Two hundred times a year we need the roof of a drone's hexagonal body, open in the middle so that a mechanic can reach the arm plugs and their lead clips, which end 78 mm out along each arm and 15 mm anticlockwise of it. With y rearward and arms every 60° from x, each arm's root socket bears on it out to 200 mm and has M3 threads at 177 and 195, 17.5 either side; M3 spacers stand at radius 128, 14° either side of each arm. Panels 2 mm thick stand at radius 184 between arms, with 9 mm tabs 55 either side of centre. A lid, 209 mm across the inside of its gasket, is held by posts with M3 at radius 97, 7.5 either side of 30°, 150° and 270°. An antenna foot takes M3 at ±9.2 round (-28, -158), and its lead a 12 mm grommet at (-14, -135). Thrust pushes each root inward with 1.1 kN.

No legs hang from this plate, so it can be thin. In 1.5 mm 7075 sheet the 1.1 kN from an arm, shared by four M3 screws, bears 275 / (3 x 1.5) = 61 MPa, far below yield. Laser cutting gives the outline, hatch and holes together, and anodising protects them.

The hatch is a hexagon, 86 mm from the centre to its sides and 92 to its cut corners. The corners point along the arms, so they clear the lead clips by about 11 mm where a hand has to reach. The sides stay further in, which leaves 9 mm of metal between the hatch and the lid posts' holes. The hatch corners have 10 mm radii.

The outer edge reaches 202 mm at the arms and covers the root sockets' seats. Panel slots of 14 x 2.2 mm let six upright panels find their places as the plate comes down.

The model, in CadQuery:

```python
"""Upper plate."""

import math
import cadquery as cq

ARMS = 6
M3_CLEAR = 3.4
BODY_FLAT, BODY_FLAT_HALF = 202, 25  # the corner flat at each arm
UPPER_T = 1.5
BODY_SIDE = BODY_FLAT * math.cos(math.radians(30)) + BODY_FLAT_HALF / 2
HATCH_SIDE, HATCH_FLAT = 86, 92  # opening under the lid
PANEL_R = 184
TAB_AT = 55
TAB_SLOT_L = 14
TAB_SLOT_W = 2.2
SPACER_R = 128
SPACER_ANGLE = 14
GROMMET_HOLE = 12
MAST_GROMMET = (-14, -135)
LID_SCREW_ANGLES = (30, 150, 270)
POST_PITCH = 15
POST_HOLE_R = 97
ROOT_FACE = 200
ROOT_SCREWS = [(x, y) for x in (-5, -23) for y in (-17.5, 17.5)]
MAST_AT = (-28, -158)
FOOT_REACH = 13


def polar(r, angle, side=0):
    """The point r out and side across on the ray at that angle."""
    c, s = math.cos(math.radians(angle)), math.sin(math.radians(angle))
    return (r * c - side * s, r * s + side * c)


def cut_hexagon(side, flat):
    """A hexagon whose corners, which point along the arms, are cut flat."""
    half = 2 * (side - flat * math.cos(math.radians(30)))
    return [polar(flat, 60 * k, s * half) for k in range(ARMS) for s in (-1, 1)]


ROOT_HOLES = [polar(ROOT_FACE + x, 60 * k, y) for k in range(ARMS) for x, y in ROOT_SCREWS]
SPACERS = [polar(SPACER_R, 60 * k + s * SPACER_ANGLE) for k in range(ARMS) for s in (-1, 1)]
POST_HOLES = [polar(POST_HOLE_R, a, s * POST_PITCH / 2) for a in LID_SCREW_ANGLES for s in (-1, 1)]
FOOT_HOLES = [polar(FOOT_REACH, 45 + 90 * k) for k in range(4)]
MAST_HOLES = [(MAST_AT[0] + x, MAST_AT[1] + y) for x, y in FOOT_HOLES]


def plate_outline():
    """The outline, the panels' slots and the holes for roots and spacers."""
    plate = (
        cq.Workplane("XY")
        .polyline(cut_hexagon(BODY_SIDE, BODY_FLAT))
        .close()
        .extrude(UPPER_T)
        .edges("|Z")
        .fillet(8)
    )
    slots = (
        cq.Workplane("XY")
        .pushPoints([(PANEL_R, -TAB_AT), (PANEL_R, TAB_AT)])
        .slot2D(TAB_SLOT_L, TAB_SLOT_W, 90)
        .extrude(UPPER_T)
    )
    for k in range(ARMS):
        plate = plate.cut(slots.rotate((0, 0, 0), (0, 0, 1), 30 + 60 * k))
    return (
        plate.faces(">Z")
        .workplane(origin=(0, 0, 0))
        .pushPoints(ROOT_HOLES + SPACERS)
        .hole(M3_CLEAR)
    )


hatch = (
    cq.Workplane("XY")
    .polyline(cut_hexagon(HATCH_SIDE, HATCH_FLAT))
    .close()
    .extrude(UPPER_T)
    .edges("|Z")
    .fillet(10)
)

result = (
    plate_outline()
    .cut(hatch)
    .faces(">Z")
    .workplane(origin=(0, 0, 0))
    .pushPoints(POST_HOLES + MAST_HOLES)
    .hole(M3_CLEAR)
    .faces(">Z")
    .workplane(origin=(0, 0, 0))
    .pushPoints([MAST_GROMMET])
    .hole(GROMMET_HOLE)
)
```
